- The locking bolt of a robot joint's brake. A spring drives it between the teeth of a disc; a solenoid draws it back.
- Heights along the pin are from the mounting plate's back face, with the pin drawn back. The disc lies on the negative side.
- Bush: 5 mm bore from -7.4 to 1, then a cup of 7.3 mm bore. The cup's floor at 1 must stop the pin after 2.2 mm of travel.
- Disc: 1.5 mm thick, from -8 to -9.5. The pin must clear it when drawn and cross it fully when dropped.
- Spring: 5.6 mm outside, 4.7 mm inside, pushes from height 4.
- Solenoid plunger: 4 mm across, starts at height 4, with a 2 mm hole 5 mm deep; bonded on.
- Side load from a tooth: up to 136 N, with shock.
- Six per arm, so 3,600 a year.

Teeth strike this pin at speed, so its surface must be hard and its sliding fit close. I turn it from 42CrMo4 with stock left on, harden it to 50 HRC, and grind shank and tail.

The shank is 4.96 mm, which gives 0.04 mm of play in the bush. Its tip is at -7.5, so it clears the disc by 0.5 mm when drawn and passes 0.2 mm beyond it when dropped. The load acts only 1.35 mm outside the bush: 136 × 1.35 / 12 mm³ is about 15 MPa of bending, low enough to leave room for shock.

A 6.8 mm collar, 0.8 mm thick, does two jobs. Its front face lands on the cup's floor after 2.2 mm, and its back carries the spring. A 1.96 mm tail, 4 mm long, goes into the plunger with room for glue.

The model, in build123d:

```python
"""Brake pin."""

import math
from build123d import *

EDGE = 0.3  # chamfer at both ends
SLIP = 0.02  # off the radii of shank and tail, for play in their holes
PIN_D = 5
PIN_TIP = -7.5  # heights count from the mounting plate's back face, with the pin drawn back
PIN_COLLAR, PIN_COLLAR_D = (3.2, 4), 6.8
PIN_TAIL, PIN_TAIL_D = 4, 2


def contour(corners):
    """Lines (a, b) and arcs (a, b, middle, radius) through corners (r, z); a third number rounds the corner, or chamfers it if negative."""
    cuts = []
    for before, here, after in zip(corners[-1:] + corners[:-1], corners, corners[1:] + corners[:1]):
        p, size = Vector(here[:2]), here[2] if len(here) > 2 else 0
        u, v = (Vector(before[:2]) - p).normalized(), (Vector(after[:2]) - p).normalized()
        half = math.radians(u.get_angle(v)) / 2
        back = size / math.tan(half) if size > 0 else -size
        middle = p + (u + v).normalized() * (size / math.sin(half) - size) if size > 0 else None
        cuts.append((p + u * back, p + v * back, middle, size))
    edges = []
    for (a, b, middle, size), following in zip(cuts, cuts[1:] + cuts[:1]):
        if size:
            edges.append((a, b, middle, size) if size > 0 else (a, b))
        if (following[0] - b).length > 1e-6:
            edges.append((b, following[0]))
    return edges


def half_section(corners, plane=Plane.XZ):
    """The sketch of a turned piece."""
    with BuildSketch(plane) as section:
        with BuildLine():
            for a, b, *arc in contour(corners):
                ThreePointArc(a, arc[0], b) if arc else Line(a, b)
        make_face()
    return section.sketch


BRAKE_PIN_SECTION = [(0, PIN_TIP), (PIN_D / 2 - SLIP, PIN_TIP, -EDGE), (PIN_D / 2 - SLIP, PIN_COLLAR[0]), *[(PIN_COLLAR_D / 2, z) for z in PIN_COLLAR],
                     (PIN_TAIL_D / 2 - SLIP, PIN_COLLAR[1]), (PIN_TAIL_D / 2 - SLIP, PIN_COLLAR[1] + PIN_TAIL, -EDGE), (0, PIN_COLLAR[1] + PIN_TAIL)]
corners = BRAKE_PIN_SECTION

with BuildPart() as piece:
    revolve(half_section(corners), Axis.Z)

result = piece.part
```
